This plate holds a hip drive and joins it to the thigh beam. Datum: the hip axis, with z = 0 on the gear's face and the motor at positive z. Angles run counterclockwise seen from the motor; the beam lies at 90°.

Gear, 110 mm across, below z = 0: twelve M4 bolts on 102 mm from 0°, reaching z = 12.7, and a pressed 3 mm dowel on that circle at 291°. The dowel passes through the gear into the hip's stop ring, and so sets the ring's lug at 105°. Motor: a 74.96 mm body from z = 0.15 to 14, its flange bearing at z = 14, and twelve M3 screws on 82 mm from 15°, ending at z = 6.5.

The beam's seat is 42 wide with R4.5 corners, its floor at z = 14, from 65 to 135 mm off the axis. It has M6 threads at x = ±11, every 10 mm from 74 to 124, and must shift 10 mm either way. Sideways bending reaches 127 N m. Four a year.

The drive fixes a disc 110 across and 14 thick, with a 75 mm bore that centres the motor. What is left to choose is how it meets the beam.

A tongue 41.8 wide ends 124 from the axis: in a seat that ends at 135 it can move in by 10 and still have 1 mm. It is 20 thick, the extra 6 on the gear's side, where four countersunk M6 screws go in, 30 mm apart along the leg. The step has an R3 fillet that starts 56 from the axis, 1 mm clear of the gear.

The bending stress in the 14 mm neck before that step is 127,000 / (41.8 x 14² / 6) ≈ 93 MPa, which suits 7075-T6 under repeated load. Six pockets between the gear's bolts, 10 deep, and one in the tongue save weight; gear and beam cover them. It is milled from plate in two set-ups.

CAD program (build123d, mm):

```python
"""Hip plate."""

import math
from collections import namedtuple
from build123d import *

LEAD = 0.4                                     # lead-in of bores and spigots
CLEAR = {2: 2.4, 2.5: 2.9, 3: 3.4, 4: 4.5, 5: 5.5, 6: 6.6}
SINK = 2.24                                    # ISO 10642: head over thread diameter
Gear = namedtuple("Gear", "size od band length spline_d cup_d ring_pcd spline_pcd bolt bolt_length spline_seal dowels grams")
GEAR25 = Gear(25, 110, 23, 34, 85, 62, 102, 77, 4, 40, 66, 0, 1440)
Reducer = namedtuple("Reducer", "name gear teeth_ratio average repeated")   # the N m that a gear bears on average and as a repeated peak
HIP_UNIT = Reducer("25 hip", GEAR25, 160, 140, 229)
Motor = namedtuple("Motor", "size od pcd stator_d room_d pilot body_d rotor_d face_seal watts rpm torques grams")
MOTOR = Motor("large", 90, 82, 69, 66, 66, 75, 42, 70, 270, 3500, (0.74, 2.3), (175, 75))   # frameless (N m rated and peak), and its housing
RING_BOLTS = 12
RING_PHASE = 15
PLATE_T = 14                                   # the link plate between gear and motor
TONGUE_ROOT_R = 3
Bays = namedtuple("Bays", "r arc width depth angles")          # round-ended pockets between the screws of a ring, all covered by the next piece
PLATE_BAYS = Bays(48.5, 9, 9, 10, (90, 120, 150, 210, 240, 270))   # in the hip and knee plates, from the stop's lug
DOWEL_AT = 186
DOWEL_SEAT = 2.99
NECK_R = 6.5
TONGUE_W = 42
TONGUE_R = 5
SEAT_L = 70
TONGUE_T = 20                                  # what each tongue has more than its plate lies on the wearer's side
TONGUE_PLAY = 0.2                              # across its seat: the countersunk screws centre it, and the flanks stay clear
TONGUE_POCKET = (10, 22, 16)                   # in its seated face, behind the first row of screws: width, length, depth
ADJUST_X, ADJUST_FIRST, ADJUST_PITCH, ADJUST_HOLES = 11, 9, 10, 6   # one pitch either way at each end of a beam
TONGUE_HOLES = (1, 4)                          # the holes that the screws take at the nominal length
THIGH_GAPS = (65, 65)
BEAM_WALL = 5
ROW_POCKET = (10, 56, 3)
PITCH_CLOCK = 15                               # the hip and ankle pitch drives are turned by half a bolt pitch


def polar(r, angle):
    return r * math.cos(math.radians(angle)), r * math.sin(math.radians(angle))


def circle_of(d, count, phase=0):
    return [polar(d / 2, phase + k * 360 / count) for k in range(count)]


def broken(points):
    """A half section from corners (r, z); a third number chamfers that corner."""
    out = []
    for before, point, after in zip([points[-1], *points], points, [*points[1:], points[0]]):
        if len(point) == 2:
            out.append(point)
            continue
        for other in (before, after):
            part = point[2] / math.dist(point[:2], other[:2])
            out.append(tuple(a + (b - a) * part for a, b in zip(point[:2], other[:2])))
    return out


def section(points):
    with BuildSketch(Plane.XZ) as sketch:
        Polygon(*broken(points), align=None)
    return sketch.sketch


def discs(points, d, z=0):
    with BuildSketch(Plane.XY.offset(z)) as sketch:
        with Locations(*points):
            Circle(d / 2)
    return sketch.sketch


def fields(points, w, h, r=0, z=0):
    with BuildSketch(Plane.XY.offset(z)) as sketch:
        with Locations(*points):
            RectangleRounded(w, h, r) if r else Rectangle(w, h)
    return sketch.sketch


def keyhole(d, width, reach, z=0, corner=TONGUE_R, root=NECK_R):
    """A disc with a neck toward +y."""
    with BuildSketch(Plane.XY.offset(z)) as sketch:
        Circle(d / 2)
        Rectangle(width, reach, align=(Align.CENTER, Align.MIN))
        roots = [v for v in sketch.vertices() if abs(abs(v.X) - width / 2) < 1e-3 and 0 < v.Y < d / 2]
        fillet(roots, root)
        if corner:
            fillet(sketch.vertices().group_by(Axis.Y)[-1], corner)
    return sketch.sketch


def arc_slot(r, angle, span, width, z):
    """A round-ended slot along a circle about the axis."""
    with BuildSketch(Plane.XY.offset(z)) as sketch:
        with BuildLine(mode=Mode.PRIVATE):
            path = CenterArc((0, 0), r, angle - span / 2, span)
        SlotArc(path, width)
    return sketch.sketch


def bay_outlines(bays, z, turn=0):
    with BuildSketch(Plane.XY.offset(z)) as sketch:
        for angle in bays.angles:
            add(arc_slot(bays.r, turn + angle, bays.arc, bays.width, 0))
    return sketch.sketch


def pocket_section(d, top, floor, lead=LEAD):
    """A bore with its lead-in at top."""
    way = math.copysign(lead, top - floor)
    return section([(0, floor), (d / 2, floor), (d / 2, top - way), (d / 2 + lead, top), (0, top)])


CUT = Mode.SUBTRACT


def make_mount_bores(g, lug):
    """What a drive takes out of its link plate: the housing's seat, the tapped holes for gear and housing, and the dowel's hole, which puts the stop's lug at this angle."""
    with BuildPart() as bores:
        for face in (0, PLATE_T):
            revolve(pocket_section(MOTOR.body_d, face, PLATE_T / 2), Axis.Z)
        extrude(discs(circle_of(g.ring_pcd, RING_BOLTS, RING_PHASE + lug), g.bolt), PLATE_T)
        extrude(discs(circle_of(MOTOR.pcd, RING_BOLTS, lug), 3), PLATE_T)
        extrude(discs([polar(g.ring_pcd / 2, lug + DOWEL_AT)], DOWEL_SEAT), PLATE_T)
    return bores.part


def make_countersinks(points, d, face, thickness):
    """Holes for countersunk screws that go in from below."""
    with BuildPart() as holes:
        extrude(discs(points, CLEAR[d], face), thickness)
        with Locations(*[(x, y, face) for x, y in points]):
            Cone(SINK * d / 2, CLEAR[d] / 2, (SINK * d - CLEAR[d]) / 2, align=(Align.CENTER, Align.CENTER, Align.MIN))
    return holes.part


def adjust_holes(start, way, numbers=range(ADJUST_HOLES)):
    return [(x, start + way * (ADJUST_FIRST + k * ADJUST_PITCH)) for k in numbers for x in (-ADJUST_X, ADJUST_X)]


def tongue_screws(gap):
    return adjust_holes(gap, 1, TONGUE_HOLES)


def tongue_reach(gap):
    return gap + SEAT_L - ADJUST_PITCH - 1


def pad_start(d):
    """Where a tongue thickens: its fillet stays clear of a disc of this diameter."""
    return math.ceil(d / 2 + 1 + TONGUE_ROOT_R)


def make_tongued_disc(d, gap, face, thickness):
    """A disc with its tongue and the tongue's screw holes; face is the side that lies in the beam's seat."""
    width, length, depth = TONGUE_POCKET
    with BuildPart() as plate:
        extrude(keyhole(d, TONGUE_W - TONGUE_PLAY, tongue_reach(gap), face), -TONGUE_T)
        extrude(fields([(0, pad_start(d) - d)], 2 * d, 2 * d, z=face - thickness), -TONGUE_T, mode=CUT)
        fillet(plate.edges().filter_by(Axis.X).filter_by_position(Axis.Z, face - thickness, face - thickness), TONGUE_ROOT_R)
        extrude(fields([(0, tongue_reach(gap) - BEAM_WALL - length / 2)], width, length, ROW_POCKET[2], face), -depth, mode=CUT)
        add(make_countersinks(tongue_screws(gap), 6, face - TONGUE_T, TONGUE_T), mode=CUT)
    return plate.part


g = HIP_UNIT.gear
gap = THIGH_GAPS[0]
clock = PITCH_CLOCK

with BuildPart() as plate:
    add(make_tongued_disc(g.od, gap, PLATE_T, PLATE_T))
    add(make_mount_bores(g, 90 + clock), mode=CUT)
    extrude(bay_outlines(PLATE_BAYS, 0, 90 + clock), PLATE_BAYS.depth, mode=CUT)

result = plate.part
```
